A tracked robot's road wheels hang on swing arms. We need the fixed pin on which one arm turns.

- It stands square on the hull wall, which is 8 mm thick with a 16.3 mm hole. The back of the wall is reachable for a nut.
- The arm runs on two plain bushes of 30.04 mm bore. Bushes and flanges fill the space from 10.2 to 65.8 mm out from the wall. The flanges are 42 mm across, and their bores are rounded by 3 mm.
- A cap at the outer end must keep the arm on, and come off for service.
- Motion: 25° of swing, dry.
- Load: a hard landing bends the pin with 730 N m, both at the wall and where the arm begins.
- Mud, water and road salt. 480 are needed a year.

The bush fixes the journal at 29.97 mm, so the material has to follow the load. 730 N m on that section gives 275 MPa, and I estimate 460 MPa in the corner radius. That calls for 42CrMo4, quenched and tempered to a yield strength of at least 650 MPa, rather than a plain structural steel. Zinc plating protects the stud, the radius and the rest of the collar, but it can't serve on the journal, nor on the collar's outer face, where the inner bush's flange runs: the dry bushes would soon rub it off, and salt would then rust the running surfaces. So both are hard chromed, 0.03 mm thick when finished: the journal from 13 mm out from the wall to its end, ground to 29.97 mm over the chrome, and the collar's outer face from 36 mm across outward, with the collar still 10 mm thick over the chrome. The chrome stops where the radius begins, since its fine cracks would cost the corner fatigue strength.

The radius is 3 mm, the most that the bush's rounded flange lets pass. Below it a collar 60 mm across and 10 mm thick spreads the moment over the thin wall. With at least 27.5 mm from the stud's axis to the collar's edge, the M16 stud sees up to about 730 / 0.0275 = 27 kN.

The pin is turned from bar: stud first, then journal and radius from the other side. Hard chrome and grinding follow, and the zinc comes last, with the chrome masked. Two flats 55 mm apart on the collar hold it while the nut is tightened behind the wall. The journal ends at 66 mm, just past the bushes, so a cap screwed into the M10 thread leaves the arm its play.

CAD program (CadQuery, mm):

```python
"""Pivot pin. When one laden wheel pair lands at 2 g, 730 N m give 275 MPa at the collar and 460 in its radius."""

import math
import cadquery as cq

SIDE_T = 8
PIVOT_COLLAR = 10
PIVOT_END = 66
PIVOT_D = 30
PIVOT_FILLET = 3
PIVOT_COLLAR_D = 60
PIVOT_FLATS = 55
COARSE = {3: 0.5, 4: 0.7, 5: 0.8, 6: 1, 8: 1.25, 10: 1.5, 12: 1.75, 16: 2}


def tapped(diameter, depth, z):
    """A blind thread below z, with the tap's run-out and the drill's point."""
    core, end = diameter - COARSE[diameter], z - depth - 2 * COARSE[diameter]
    tip = end - core / 2 / math.tan(math.radians(59))
    return (
        cq.Workplane("XZ")
        .polyline([
            (0, z + 1),
            (diameter / 2, z + 1),
            (diameter / 2, z - depth),
            (core / 2, z - depth),
            (core / 2, end),
            (0, tip),
        ])
        .close()
        .revolve(360, (0, 0, 0), (0, 1, 0))
    )


journal = PIVOT_D - 0.03  # journal and collar's outer face are drawn over their hard chrome
stud_end = -SIDE_T - 21

pin = (
    cq.Workplane("XZ")
    # M16 through the hull's side, for a lock nut behind it
    .moveTo(0, stud_end)
    .lineTo(16 / 2 - 1.5, stud_end)
    .lineTo(16 / 2, stud_end + 1.5)
    .lineTo(16 / 2, -4)
    .lineTo(13 / 2, -4)
    .lineTo(13 / 2, 0)
    # collar
    .lineTo(PIVOT_COLLAR_D / 2 - 0.5, 0)
    .lineTo(PIVOT_COLLAR_D / 2, 0.5)
    .lineTo(PIVOT_COLLAR_D / 2, PIVOT_COLLAR - 0.5)
    .lineTo(PIVOT_COLLAR_D / 2 - 0.5, PIVOT_COLLAR)
    # journal, rounded where it leaves its collar
    .lineTo(journal / 2 + PIVOT_FILLET, PIVOT_COLLAR)
    .tangentArcPoint((-PIVOT_FILLET, PIVOT_FILLET), relative=True)
    .lineTo(journal / 2, PIVOT_END - 0.5)
    .lineTo(journal / 2 - 0.5, PIVOT_END)
    .lineTo(0, PIVOT_END)
    .close()
    .revolve(360, (0, 0, 0), (0, 1, 0))
)

# spanner flats
flats = (
    cq.Workplane("XY")
    .pushPoints([(-PIVOT_FLATS, 0), (PIVOT_FLATS, 0)])
    .rect(PIVOT_FLATS, 2 * PIVOT_FLATS)
    .extrude(PIVOT_COLLAR)
)

result = pin.cut(flats).cut(tapped(10, 20, PIVOT_END))
```
